Each rotor of a quadcopter stands at the end of an arm, and this part is the arm's beam. Lengths run outward from its root end, in mm.

- The root lies between two plates 20 apart, with side plates also 20 apart. Two upright M4 bolts cross it at 7 and 57, one sideways M3 screw at 34.5. A moulded nylon insert, glued inside from the root end to 62, keeps the bolts from crushing the beam.
- The motor's box closes round the outer end, 20 square inside. Spacers in holes of 5.2 cross the beam upright at 181.5 and 201.5, and sideways at 189.5 and 223. The beam must end before 230.
- Three motor leads, 2.8 thick, run inside from the outer end and leave through one side at 71.
- Loads beyond the bolt at 57: 60 N upward at 250.5 in flight, many times over; 70 N upward at 290.5 in a hard landing.
- Lightness counts. Dry outdoor use.
- 8,000 a year.

Both ends ask for 20 mm flat faces and the leads need a hollow, so the beam is a drawn square tube, sawn to 228 mm and drilled in a jig. Aluminium 7075 lets the wall be 0.8 mm.

The bolt hole at 57 mm is the weakest place, with 307 mm³ left. Flight gives 60 x 193.5 / 307 = 38 MPa. A hard landing gives 70 x 233.5 / 307 = 53 MPa. At the hole's edge the flight stress is about three times that of the full section, some 95 MPa, which 7075 bears for long.

The lead hole is 12 mm across, wide enough for three leads to turn out together. It goes through one side wall only, centred at mid-height, where it costs about 3% of the bending stiffness. Its outer edge is broken to 13 mm to spare the insulation. The inner edge, round which the leads turn out, could chafe them through if it were left sharp: a back-deburring tool rounds it by 0.2 mm through the hole, before the tube is anodised.

All other holes pass through both walls. The tube is anodised after drilling.

The model, in build123d:

```python
"""Arm tube."""

from build123d import *

REACH = 299.5  # centre to rotor axis
TUBE, TUBE_WALL, TUBE_CORNER = 20, 0.8, 1
HALF = TUBE / 2
M3_CLEAR = 3.2
M4_CLEAR = 4.3
SPACER_HOLE = 5.2
TUBE_FROM, TUBE_TO = 49, 277
ROOT_BOLTS, ROOT_SCREW = (56, 106), 83.5
LEAD_HOLE_AT, LEAD_HOLE, LEAD_HOLE_SINK, LEAD_HOLE_ROUND = 120, 12, 13, 0.2
BOX_UPRIGHTS, BOX_CROSS = (-69, -49), (-61, -27.5)
TUBE_HOLES = [(r, M4_CLEAR, 0) for r in ROOT_BOLTS] + [(ROOT_SCREW, M3_CLEAR, 90)] + [(REACH + x, SPACER_HOLE, 0) for x in BOX_UPRIGHTS] + [(REACH + x, SPACER_HOLE, 90) for x in BOX_CROSS]

with BuildPart() as tube:
    with BuildSketch(Plane.YZ):
        RectangleRounded(TUBE, TUBE, TUBE_CORNER)
        RectangleRounded(TUBE - 2 * TUBE_WALL, TUBE - 2 * TUBE_WALL, TUBE_CORNER - TUBE_WALL, mode=Mode.SUBTRACT)
    extrude(amount=TUBE_TO - TUBE_FROM)
    for r, d, turn in TUBE_HOLES:
        with Locations(Pos(r - TUBE_FROM, 0, 0) * Rot(turn, 0, 0)):
            Cylinder(d / 2, 2 * TUBE, mode=Mode.SUBTRACT)
    with Locations(Pos(LEAD_HOLE_AT - TUBE_FROM, 0, 0) * Rot(-90, 0, 0)):
        with Locations((0, 0, HALF)):
            CounterSinkHole(LEAD_HOLE / 2, LEAD_HOLE_SINK / 2, HALF, counter_sink_angle=90)  # breaks the outer edge
    rims = [e for e in tube.edges().filter_by(GeomType.CIRCLE) if abs(e.radius - LEAD_HOLE / 2) < 0.01]
    fillet(min(rims, key=lambda e: e.center().Y), LEAD_HOLE_ROUND)  # the inner edge, round which the leads turn out

result = tube.part
```
